Design the housing that carries a track's drive shaft, 600 a year. It stands inside an 8 mm side plate and works in water and dirt on the wheel's side.

Datum: the axle, at the plate's outside; distances outward are positive. The wheel's middle is at +44 and may be pulled with 2 kN. The wheel is hollow, 59 mm across, from +4 to +30.

The shaft runs in two 6004 bearings (20 x 42 x 12, 5 kN static) behind a 20 x 35 x 7 seal. The plate has a 48 mm hole on the axle and M5 clearance holes at ±24 sideways, 19 below and 27 above. A gearbox screws to the inner end with M5 at ±24/±14; its 42 mm pilot enters by 3. The floor is 25 below the axle, with M5 screws coming up at ±24 sideways, −27 along the axle.

Room: ±32 sideways, 47 above, inward to −60.

If the bearings and the seal all ended flush with the plate's outside, the seal would take 7 and its gap to the bearing 1, so the outer bearing's middle would be at −14 at best. With the inner one at −38.7 it would carry 2 × 82.7 / 24.7 = 6.7 kN, more than its rating. So the block grows a nose, 47.94 mm across, that passes through the plate and ends at +28 inside the hollow wheel. The outer bearing's middle moves to +14, and its load falls to 3.1 kN.

The nose also centres the block in the plate. Its wall round the bearing is 3 mm.

One 42 mm bore runs from the inner end to a shoulder at +20, so both seats are cut in one setting and are in line. The bearings slide in with the shaft, and the gearbox's pilot closes the bore behind them. Beyond the shoulder a 35 mm bore takes the seal.

The body is 62 x 58 x 40 and stands on the floor. It is milled from solid 6061 and anodised.

The part in FreeCAD (millimetres):

```python
"""Bearing block."""

import math
import FreeCAD as App
import Part
from FreeCAD import Vector

Y, Z = Vector(0, 1, 0), Vector(0, 0, 1)
SIDES = (-1, 1)  # to either side of the axle
LEAD_IN = 0.5
G8, G4 = 9.73, 13.16  # G1/8, G1/4
PITCH = {3: 0.5, 4: 0.7, 5: 0.8, 6: 1, 8: 1.25, 10: 1.5, 12: 1.75, G8: 0.907, G4: 1.337}
CORE = {3: 2.5, 4: 3.3, 5: 4.2, 6: 5, 8: 6.8, 10: 8.5, 12: 10.2, G8: 8.7}
DRILL_POINT = 118
BEARINGS = {"6004": (20, 42, 12, 27), "6202": (15, 35, 11, 21.4), "6901": (12, 24, 6, 15.8), "6902": (15, 28, 7, 19.2)}  # bore, outside, width, inner ring
BEARING_SLIP = 0.01
FLOOR_Z = 21  # the floor's upper face
SIDE_IN, SIDE_T = 222, 8
SIDE_OUT = SIDE_IN + SIDE_T
AXLE_Z = 46  # above the ground, like FLOOR_Z
TRACK_GAP = 4
WHEEL_HOLLOW = (59, 26)
BLOCK_W, BLOCK_H, BLOCK_T, BLOCK_R = 62, 58, 40, 3
BLOCK_FOOT, BLOCK_SCREW_X = FLOOR_Z - AXLE_Z, 24  # it stands on the floor and backs the seam between floor and side plate
BLOCK_HOLES, GEARBOX_HOLES = ([(k * BLOCK_SCREW_X, y) for k in SIDES for y in rows] for rows in ((-19, 27), (-14, 14)))
BLOCK_FLOOR_Y = SIDE_OUT - 27  # the floor's screws pass between those from both faces
NOSE_D, NOSE_SLIP, NOSE_END = 48, 0.06, TRACK_GAP + WHEEL_HOLLOW[1] - 2  # it locates the block in the side plate, and carries the outer bearing
SEAL_D, SEAL_W = 35, 7  # DIN 3760 shaft seal 20 x 35 x 7, its lip toward the water
BLOCK_FACE = -SIDE_T - BLOCK_T  # along the axle, from the side plate's outside
OUTER_BEARING = NOSE_END - SEAL_W - 1 - BEARINGS["6004"][2]


def tapped(start, along, m, length):
    return dict(at=Vector(*start), along=along, d=CORE[m], depth=length + math.ceil(3 * PITCH[m]), tap=m, tap_depth=length)


def drill(part, holes):
    """Cuts a table of holes into the part."""
    for hole in holes:
        r = hole["d"] / 2
        start, along = hole["at"], hole["along"]
        core = Part.makeCylinder(r, hole["depth"], start, along)
        thread = Part.makeCylinder(hole["tap"] / 2, hole["tap_depth"], start, along)
        point = Part.makeCone(r, 0, r / math.tan(math.radians(DRILL_POINT / 2)), start + along * hole["depth"], along)
        part = part.cut(core.multiFuse([thread, point]))
    return part


def lathe(*points):
    """Half a section through the z axis from (diameter, z) points."""
    corners = [Vector(d / 2, 0, z) for d, z in points]
    return Part.Face(Part.makePolygon(corners + corners[:1]))


def solid_of(profile):
    section = lathe((0, profile[0][1]), *profile, (0, profile[-1][1]))
    return section.revolve(Vector(0, 0, 0), Z, 360)


BLOCK_BORE, BLOCK_SEAT = BEARINGS["6004"][1] + BEARING_SLIP, OUTER_BEARING + BEARINGS["6004"][2]  # the bearings are tight on the shaft, and slide in with it
BLOCK_TAPS = [[tapped((*p, BLOCK_FACE), Z, 5, 12) for p in GEARBOX_HOLES], [tapped((*p, -SIDE_T), -Z, 5, 10) for p in BLOCK_HOLES]]
BLOCK_FLOOR_TAPS = [tapped((k * BLOCK_SCREW_X, BLOCK_FOOT, BLOCK_FLOOR_Y - SIDE_OUT), Y, 5, 10.5) for k in SIDES]

nose = NOSE_D - NOSE_SLIP
block = Part.makeBox(BLOCK_W, BLOCK_H, BLOCK_T, Vector(-BLOCK_W / 2, BLOCK_FOOT, BLOCK_FACE))
block = block.makeFillet(BLOCK_R, [e for e in block.Edges if e.BoundBox.ZLength > BLOCK_T / 2])
block = block.fuse(solid_of([(nose, -SIDE_T), (nose, NOSE_END - LEAD_IN), (nose - 2 * LEAD_IN, NOSE_END)])).removeSplitter()
block = block.cut(solid_of([(BLOCK_BORE + 2 * LEAD_IN, BLOCK_FACE), (BLOCK_BORE, BLOCK_FACE + LEAD_IN), (BLOCK_BORE, BLOCK_SEAT), (SEAL_D, BLOCK_SEAT), (SEAL_D, NOSE_END - LEAD_IN), (SEAL_D + 2 * LEAD_IN, NOSE_END)]))
block = drill(block, BLOCK_TAPS[0] + BLOCK_TAPS[1] + BLOCK_FLOOR_TAPS)

result = block.removeSplitter()
Part.show(result)
```
